- Covers a robot's body from the top edge of its shells to the neck. Seen from above by every guest.
- Datum: the upright centre line and the floor; x to the rear.
- Shells: 3 mm walls. Their top edge is a wave, 564 mm up at the flanks and 505 mm at chest and back, on a rounded body 137 mm in half width at the flanks and 161 mm in half depth at the chest.
- Neck collar: its axis leans 4° forward through a point 699 mm up. It sits square to that axis, 128 mm below the point, is 246 mm across, and is held by four 2.9 mm thread-forming screws on a 210 mm circle, 90° apart, the first 20° from the rear toward the robot's right.
- Head: a ball of 155 mm radius turns about the same point.
- Supports: four upright M4 pillars, tops at 544 mm, at x = -66 and 84, y = ±75.
- Guests push it with 25 N.
- 3,000 a year.

A waved edge below and a leaning circle above make a shape that only a mould gives cheaply at this volume. It is ABS, 2.5 mm thick right to its outer edge, and painted silver; the parting line follows the wave.

The head dips toward the middle, so the hole has a radius of 97 mm. Its edge is then √(97² + 128²) = 160.6 mm from the ball's centre, and clears it by 5.6 mm.

The mould opens along the collar's leaning axis, yet the pillars are upright. The screw cups on them therefore widen by 5° a side, more than the 4° lean, and still release without a slide. Four bosses under the neck take the collar's screws.

At the outer edge the surface rolls over and meets the shells with a 0.4 mm seam. A lip hangs 4 mm down inside their walls, so a push can't shift the deck outward or open a view into the body.

Solid between skin and lip, the rolled edge would be over 5 mm thick at chest and back, twice the wall, and would sink and show through the silver paint. So its underside follows the skin at 2.5 mm right to the edge, and the lip stands on it as a rib 1.5 mm thick at the root. The groove between them is about 1.4 mm wide at its mouth and narrows upward, so it too releases along the collar's axis.

CAD program (CadQuery, mm):

```python
"""Shoulder deck. The origin is the point 699 mm up on the centre line; z runs up the collar's axis, which leans 4 degrees forward, and x points to the rear."""

import math
from functools import cache
import cadquery as cq

TILT_Z = 699
COLLAR_LEAN = 4
SHELL_WALL, WALL, SEAM = 3, 2.5, 0.4
LAP_PLAY = 0.2
PILOT_SMALL = 2.3
CLEAR_M4 = 4.5
CORNER = WALL / 2
TORSO = [(62, 192, 192, 2, 2), (79, 192, 192, 2, 2), (104, 189, 189, 2, 2), (125, 181, 181, 2.1, 2), (150, 171, 173, 2.4, 2), (190, 162, 168, 3.4, 2.05), (230, 167, 167, 4.1, 2.1), (275, 173, 167, 4.3, 2.15),
         (330, 176, 167, 4.3, 2.15), (400, 174, 166, 4.2, 2.15), (460, 169, 163, 3.6, 2.15), (505, 161, 157, 2.8, 2.1), (540, 150, 147, 2.3, 2.1), (570, 132, 133, 2.1, 2.05)]
SADDLE_Z, SADDLE_RISE, SADDLE_REACH = 534, 30, 178  # the seam under the shoulder deck is one wave from chest to back
DECK_TOP, DECK_NECK_R, DECK_HOLE_R = -128, 123, 97
NECK_PATCH_W, NECK_PATCH_H = 28, 11  # the raised patch under the collar, in front
SHIELD_SCREW_R = 105
PILLARS, PILLAR_H = [(x + 9, y) for x in (-75, 75) for y in (-75, 75)], 40
TOP_Z = 501
TOP_T = 3
Z = cq.Vector(0, 0, 1)
COLLAR = cq.Location((0, 0, TILT_Z), (0, 1, 0), -COLLAR_LEAN)


def polar(r, angle):
    return r * math.cos(math.radians(angle)), r * math.sin(math.radians(angle))


def rod(at, way, d, length, draft=0):
    """A round feature that starts d across and widens by its draft."""
    if draft:
        return cq.Solid.makeCone(d / 2, d / 2 + length * math.tan(math.radians(draft)), length, cq.Vector(at), way)
    return cq.Solid.makeCylinder(d / 2, length, cq.Vector(at), way)


def well(at, way, inset=0.0, d=14, length=110, draft=1.2):
    """A cup that sinks a screw from the skin to its seat; inset by the wall, it is the room for head and driver."""
    return rod(cq.Vector(at) + way * inset, way, d - 2 * inset, length, draft)


def evenly(rows, count):
    """Rows at even steps of their first column, on curves that never overshoot; each with its slopes."""
    rates = [[(v - u) / (b[0] - a[0]) for u, v in zip(a, b)] for a, b in zip(rows, rows[1:])]
    slopes = [rates[0], *([2 * p * q / (p + q) if p * q > 0 else 0 for p, q in zip(a, b)] for a, b in zip(rates, rates[1:])), rates[-1]]
    out = []
    for i in range(count):
        s = rows[0][0] + i * (rows[-1][0] - rows[0][0]) / (count - 1)
        k = max(j for j in range(len(rows) - 1) if rows[j][0] <= s)
        h = rows[k + 1][0] - rows[k][0]
        t = (s - rows[k][0]) / h
        out.append([(1 + 2 * t) * (1 - t) ** 2 * a + t * (1 - t) ** 2 * h * p + t * t * (3 - 2 * t) * b + t * t * (t - 1) * h * q for a, b, p, q in zip(rows[k], rows[k + 1], slopes[k], slopes[k + 1])])
    near = [(out[max(i - 1, 0)], out[min(i + 1, count - 1)]) for i in range(count)]
    return [(row, [(v - u) / (b[0] - a[0]) for u, v in zip(a, b)]) for row, (a, b) in zip(out, near)]


def torso_radius(depth, width, flank, chest, angle):
    r = width
    for _ in range(12):
        x, y = polar(r, angle)
        r /= (abs(x / depth) ** flank + abs(y / width) ** chest) ** (2 / (flank + chest))
    return r


def saddle(x):
    return SADDLE_Z + SADDLE_RISE * math.cos(math.pi * x / SADDLE_REACH)


@cache
def deck_rim(angle, inset):
    """Radius and height, about the collar's axis, at which the deck meets the torso."""
    rows = [row for row, _ in evenly(TORSO, 1000)]
    r, h = 150, -160
    for _ in range(25):
        x, y, z = (COLLAR * cq.Location((*polar(r, angle), h))).toTuple()[0]
        _, *sizes = min(rows, key=lambda row: abs(row[0] - z))
        r += 0.7 * (torso_radius(*sizes, math.degrees(math.atan2(y, x))) - inset - math.hypot(x, y))
        h += 0.7 * (saddle(x) + SEAM - z)
    return r, h


def deck_curve(angle, inset):
    """The deck from its rolled edge up the hollow to the neck, inset under its skin."""
    r, h = deck_rim(angle, 0)
    run, rise = r - DECK_NECK_R, DECK_TOP - h
    w, k = 10 * run / math.hypot(run, 12), 11 * rise / math.hypot(rise, 16)
    steps = [(0, 0), (0.16 * w, 0.48 * k), (0.5 * w, 0.85 * k), (w, k), *((w + u * (run - w), k + v * (rise - k)) for u, v in ((0.24, 0.09), (0.55, 0.32), (0.82, 0.65), (1, 1)))]
    curve = [cq.Vector(r - u, h + v) for u, v in steps]
    ways = [(b - a).normalized() for a, b in zip(curve, curve[1:])]
    inward = [cq.Vector(-t.y, t.x) for t in ways] + [cq.Vector(0, -1)]
    return [deck_rim(angle, inset)] + [(p + (a + b) * (inset / (1 + a.dot(b)))).toTuple()[:2] for p, a, b in zip(curve[1:], inward, inward[1:])]


def corner_arc(before, corner, after, radius):
    """Start, middle and end of the arc that rounds a corner."""
    corner = cq.Vector(*corner)
    a, b = ((cq.Vector(*p) - corner).normalized() for p in (before, after))
    half = math.acos(a.dot(b)) / 2
    steps = (a * (1 / math.tan(half)), (a + b).normalized() * (1 / math.sin(half) - 1), b * (1 / math.tan(half)))
    return [(corner + step * radius).toTuple()[:2] for step in steps]


def round_the_neck(outline):
    """A ring through radial sections, symmetric left and right; outline(angle) gives each section as runs of points."""
    wires = []
    for angle in range(-10, 191, 10):
        runs = [[cq.Vector(*polar(r, angle), h) for r, h in run] for run in outline(angle)]
        wires.append(cq.Wire.assembleEdges([cq.Edge.makeSpline(run, parameters=list(range(len(run)))) if len(run) > 2 else cq.Edge.makeLine(*run) for run in runs]))
    side = cq.Workplane("XY").box(600, 300, 600, centered=(True, False, True))
    return cq.Workplane(obj=cq.Solid.makeLoft(wires)).intersect(side).mirror("XZ", union=True)


PLUMB = cq.Vector(math.sin(math.radians(COLLAR_LEAN)), 0, math.cos(math.radians(COLLAR_LEAN)))
DECK_SEATS = [cq.Vector((COLLAR.inverse * cq.Location((x, y, TOP_Z + TOP_T + PILLAR_H))).toTuple()[0]) for x, y in PILLARS]
SHIELD_SCREWS = [polar(SHIELD_SCREW_R, a) for a in range(20, 360, 90)]


def height_at(curve, r):
    """Height of a deck curve at a radius, straight between its points."""
    a, b = next((a, b) for a, b in zip(curve, curve[1:]) if b[0] <= r)
    return a[1] + (b[1] - a[1]) * (r - a[0]) / (b[0] - a[0])


def outline(angle):
    outer, inner = deck_curve(angle, 0), deck_curve(angle, WALL)
    top, under = (DECK_HOLE_R, DECK_TOP), (DECK_HOLE_R, DECK_TOP - WALL)
    r, h = deck_rim(angle, SHELL_WALL + 3 * LAP_PLAY)  # a lip hangs inside the shells, as a rib under the skin
    bend, root, groove = [(r - u, height_at(inner, r - u)) for u in (3, 1.8, 0.3)]  # on the underside; the groove parts the lip from the edge
    lip = [root, (r - 1.7, h - 4), (r - 0.4, h - 4), groove, inner[0], outer[0]]
    cove = corner_arc(under, inner[-1], inner[-2], CORNER)
    return [outer, [outer[-1], top], [top, under], [under, cove[0]], cove, [cove[-1], *inner[-2:2:-1], bend, root], *zip(lip, lip[1:])]


cups = cq.Workplane(obj=cq.Compound.makeCompound(
    [well(p, PLUMB, length=45, draft=5) for p in DECK_SEATS]
    + [rod((x, y, DECK_TOP - 7), Z, 6, 7, 1) for x, y in SHIELD_SCREWS]
)).cut(cq.Workplane("XY", origin=(0, 0, DECK_TOP - 1)).rect(400, 400).extrude(100))

foot, crest = (cq.Vector(*p) for p in deck_curve(180, 0)[-2:])
upper, lower = (crest + (foot - crest).normalized() * along for along in (1.2, 1.2 + NECK_PATCH_H))
span = math.degrees(NECK_PATCH_W / lower.x)
patch = (
    cq.Workplane("XZ")
    .polyline([(p.x, p.y + rise) for p, rise in ((upper, -2), (lower, -2), (lower, 0.9), (upper, 0.9))])
    .close()
    .revolve(span, (0, 0, 0), (0, 1, 0))
    .rotate((0, 0, 0), (0, 0, 1), 180 - span / 2)
)

deck = (
    round_the_neck(outline)
    .union(cups)
    .union(patch)
    .cut(cq.Compound.makeCompound([well(p, PLUMB, 2, length=45, draft=5) for p in DECK_SEATS]))
    .cut(cq.Compound.makeCompound(
        [rod(p - Z, Z, CLEAR_M4 + 0.3, 4) for p in DECK_SEATS]
        + [rod((x, y, DECK_TOP + 1), Z * -1, PILOT_SMALL, 11) for x, y in SHIELD_SCREWS]
    ))
)

result = deck
```
